The head closes the front of an actuator's tube and guides its rod. Measure from the joint face with the tube, forwards.

The tube is 80 mm square with a 70 mm seat, 7.5 deep. Four M8 rods on a 64 mm square come through and end 23 mm ahead of the joint; their nuts are 6.8 mm high and need a socket spanner. The rod is 39.88 mm before plating and runs at 500 mm/s. It slides in a bought PTFE-lined steel bush, 44.04 mm outside and 30 long, which takes 1.74 kN sideways, and is wiped by a 40 x 48 x 4 mm wiper. A polyurethane stop ring, 58 mm with a 59 mm bead 1.5 wide and 6 long, has its free face 6 mm behind the joint.

A collar on the rod comes as near as 48 mm ahead of the joint. IP65, up to 90 °C, 400 pieces yearly.

Spigot and bush seat must share one axis, or the rod binds, so both are turned in one chucking from 6061 bar. The square and its pockets are milled afterwards.

The seat is 43.96 mm, 0.08 under the bush. At 90 °C aluminium gains about 0.034 mm on the steel back, and the bush still holds. A 41 mm throat stops it in front.

The body is 30 mm long, as long as the bush. Rods ending at 23 mm with 6.8 mm nuts put the nut seats at 15.5 mm, so I sink four corner pockets 14.5 mm deep. Their 12 mm corner radius leaves metal to 29.7 mm from the axis, just enough to back the 59 mm boss.

The nose stands 7 mm forward and holds the wiper's groove. It ends at 37 mm, 11 short of the moving collar. Behind the joint, a 3 mm recess with an undercut takes the stop ring's bead, and the spigot carries an O-ring.

CAD program (OpenSCAD, mm):

```openscad
// Front head. Z points to the rear, from 0 at the body's front face; the joint face with the tube is at z = 30.

$fn = 192;
eps = 0.01;

EDGE = 0.5;
CLEARANCE = 9;                      // M8 tie
SLIP = 0.05;
SPIGOT_L = 7;
GLAND_AT = 2;
GLAND_W = 2.8;
GLAND_DEPTH = 1.5;
HEAD_L = 30;
TUBE_W = 80;
TUBE_R = 3;
ARM_R = 1.5;
ROD_D = 40;
BOSS_D = 59;
BOSS_L = 3;
NOSE_D = 54;
NOSE_L = 7;
HEAD_ARM_W = 35;
POCKET_R = 12;
POCKET_DEPTH = 14.5;
WIPER_D = 48;
WIPER_W = 4;
WIPER_MOUTH = 44;
WIPER_AT = -5.5;
BUSH_D = 44;                        // ISO 3547, PTFE-lined; 1700 N and 0.7 MPa m/s under the side load at full stroke
BUSH_L = 30;
BUSH_CLOSE = 0.04;                  // its seat is this much under size, so that the warm aluminium still grips; its bore closes as much
BUFFER_D = 58;
BUFFER_SEAT = 3;
BEAD_D = BUFFER_D + 1;              // its bead snaps into an undercut
BEAD_W = 1.5;
TUBE_BORE = 60;
TUBE_PILOT = 70;
TIE_SQUARE = 64;

HEAD_END = HEAD_L + SPIGOT_L;
HEAD_THROAT = ROD_D + 1;

// The section of a plain ring or groove.
module band(d0, d1, z0, z1) {
    translate([d0 / 2, z0])
        square([(d1 - d0) / 2, z1 - z0]);
}

// A square with its four corners relieved.
module cross_outline(width, arm, notch_r) {
    offset(r = ARM_R) offset(delta = -ARM_R)
        offset(r = -notch_r) offset(delta = notch_r)
            union() {
                square([width, arm], center = true);
                square([arm, width], center = true);
            }
}

// Nose and boss in front of the body, spigot behind it.
module turned_outside() {
    nose = NOSE_D / 2;
    boss = BOSS_D / 2;
    pilot = (TUBE_PILOT - SLIP) / 2;
    rotate_extrude()
        difference() {
            polygon([
                [0, -NOSE_L],
                [nose - EDGE, -NOSE_L],
                [nose, -NOSE_L + EDGE],
                [nose, -BOSS_L],
                [boss - EDGE, -BOSS_L],
                [boss, -BOSS_L + EDGE],
                [boss, HEAD_L - 1],
                [pilot, HEAD_L - 1],
                [pilot, HEAD_END - EDGE],
                [pilot - EDGE, HEAD_END],
                [0, HEAD_END]
            ]);
            // O-ring groove
            band(TUBE_PILOT - 2 * GLAND_DEPTH, TUBE_PILOT,
                 HEAD_L + GLAND_AT, HEAD_L + GLAND_AT + GLAND_W);
        }
}

// Stepped bore with the wiper's groove and the undercut for the buffer's bead.
module head_bore() {
    mouth = WIPER_MOUTH / 2;
    throat = HEAD_THROAT / 2;
    seat = (BUSH_D - BUSH_CLOSE) / 2;
    buffer = BUFFER_D / 2;
    tube = TUBE_BORE / 2;
    wiper_end = WIPER_AT + WIPER_W;
    buffer_end = BUSH_L + BUFFER_SEAT;
    rotate_extrude()
        union() {
            polygon([
                [0, -NOSE_L - eps],
                [mouth + EDGE, -NOSE_L - eps],
                [mouth + EDGE, -NOSE_L],
                [mouth, -NOSE_L + EDGE],
                [mouth, wiper_end],
                [throat + EDGE, wiper_end],
                [throat, wiper_end + EDGE],
                [throat, -EDGE],
                [throat + EDGE, 0],
                [seat, 0],
                [seat, BUSH_L - EDGE],
                [seat + EDGE, BUSH_L],
                [buffer, BUSH_L],
                [buffer, buffer_end - EDGE],
                [buffer + EDGE, buffer_end],
                [tube, buffer_end],
                [tube, HEAD_END - EDGE],
                [tube + EDGE, HEAD_END],
                [tube + EDGE, HEAD_END + eps],
                [0, HEAD_END + eps]
            ]);
            band(WIPER_MOUTH - 1, WIPER_D, WIPER_AT, wiper_end);
            band(BUFFER_D - 1, BEAD_D + 0.2, BUSH_L, BUSH_L + BEAD_W);
        }
}

module head() {
    difference() {
        union() {
            linear_extrude(POCKET_DEPTH + eps)
                cross_outline(TUBE_W, HEAD_ARM_W, POCKET_R);
            translate([0, 0, POCKET_DEPTH])
                linear_extrude(HEAD_L - POCKET_DEPTH)
                    offset(r = TUBE_R)
                        square(TUBE_W - 2 * TUBE_R, center = true);
            turned_outside();
        }
        head_bore();
        for (x = [-1, 1], y = [-1, 1])
            translate([x * TIE_SQUARE / 2, y * TIE_SQUARE / 2, -eps])
                cylinder(d = CLEARANCE, h = HEAD_L + 2 * eps);
    }
}

head();
```
